Each spit of an oven is turned by a small gear motor outside the hot chamber wall. We need the part that holds the motor off that wall, eight to an oven and 1,200 a year.

Use the spit's axis and the wall's outer face as datums. The motor, on its own 4 mm pad, seats on a plane 35 mm out from the wall. Its gearbox is 76 x 64 mm, the long side level, with four M4 screws on 62 x 50 mm, put in from the motor's side. A 25.4 mm coupling turns on the axis, between motor and wall. On the wall, round the axis, sits a bearing plate 60 mm long, 38 mm high and 6.4 mm thick. Mineral wool covers the wall to 25.5 mm out, with a cut-out 124 mm long and 72 mm high round the axis.

The motor weighs 0.85 kg and can give 6 N m. The bearing carries the spit. The wall may reach 250 °C, and the motor should stay as cool as possible.

The motor needs a stiff seat with little metal leading heat to it. A folded hat section gives that: a flat seat, two thin legs and two feet, open above and below. The wool shuts most of these openings: air can pass only through the 33.1 - 25.5 = 7.6 mm between it and the back of the seat.

I use 1.9 mm 304, laser-cut and folded. Stainless conducts heat poorly for a steel and welds straight to a stainless wall. The seat is 90 x 70 mm, a little larger than the gearbox. The legs stand 35 mm high and leave 86 mm between them, which clears the 60 mm bearing plate.

Each foot is 16 mm wide, enough to spot weld. Their middles are 106 mm apart, so the full 6 N m pulls on each with only 6,000 / 106 = 57 N.

A 29.4 mm hole lets the coupling turn with 2 mm all round. Four 4.5 mm holes take the motor's screws. These run into M4 nuts, welded to the back of the seat before the bracket goes on the wall.

CAD program (FreeCAD, mm):

```python
"""Motor bracket.

The origin is where the spit's axis meets the motor's seat. z runs toward the wall,
whose outer face is at z = 35; y is upright.
"""

import FreeCAD as App
import Part
from FreeCAD import Vector

THICK = 1.9
INCH = 25.4
CLEAR_M4 = 4.5
COUPLING_D = INCH
BRACKET_W, BRACKET_H, BRACKET_RISE, BRACKET_FOOT = 90, 70, 35, 16
MOTOR_HOLES = (62, 50)

w, foot, rise = BRACKET_W / 2, BRACKET_W / 2 + BRACKET_FOOT, BRACKET_RISE - THICK

profile = [
    (-foot, rise), (-w, rise), (-w, 0), (w, 0), (w, rise), (foot, rise),
    (foot, BRACKET_RISE), (w - THICK, BRACKET_RISE), (w - THICK, THICK),
    (-w + THICK, THICK), (-w + THICK, BRACKET_RISE), (-foot, BRACKET_RISE),
]
outline = Part.makePolygon([Vector(x, -BRACKET_H / 2, z) for x, z in profile + profile[:1]])
part = Part.Face(outline).extrude(Vector(0, BRACKET_H, 0))


def bend_edges(shape, inside):
    """Edges along y at the inside or the outside of the bends."""
    return [
        e for e in shape.Edges
        if abs(e.tangentAt(e.FirstParameter).y) > 0.999
        and abs(e.CenterOfMass.x) < w + 1
        and (THICK / 2 < e.CenterOfMass.z < rise + THICK / 2) == inside
    ]


# inside of the bends
part = part.makeFillet(THICK, bend_edges(part, True))

# outside of the bends
part = part.makeFillet(2 * THICK, bend_edges(part, False))

holes = [Part.makeCylinder((COUPLING_D + 4) / 2, THICK + 2, Vector(0, 0, -1))]
for x in (-MOTOR_HOLES[0] / 2, MOTOR_HOLES[0] / 2):
    for y in (-MOTOR_HOLES[1] / 2, MOTOR_HOLES[1] / 2):
        holes.append(Part.makeCylinder(CLEAR_M4 / 2, THICK + 2, Vector(x, y, -1)))

result = part.cut(holes)
Part.show(result)
```
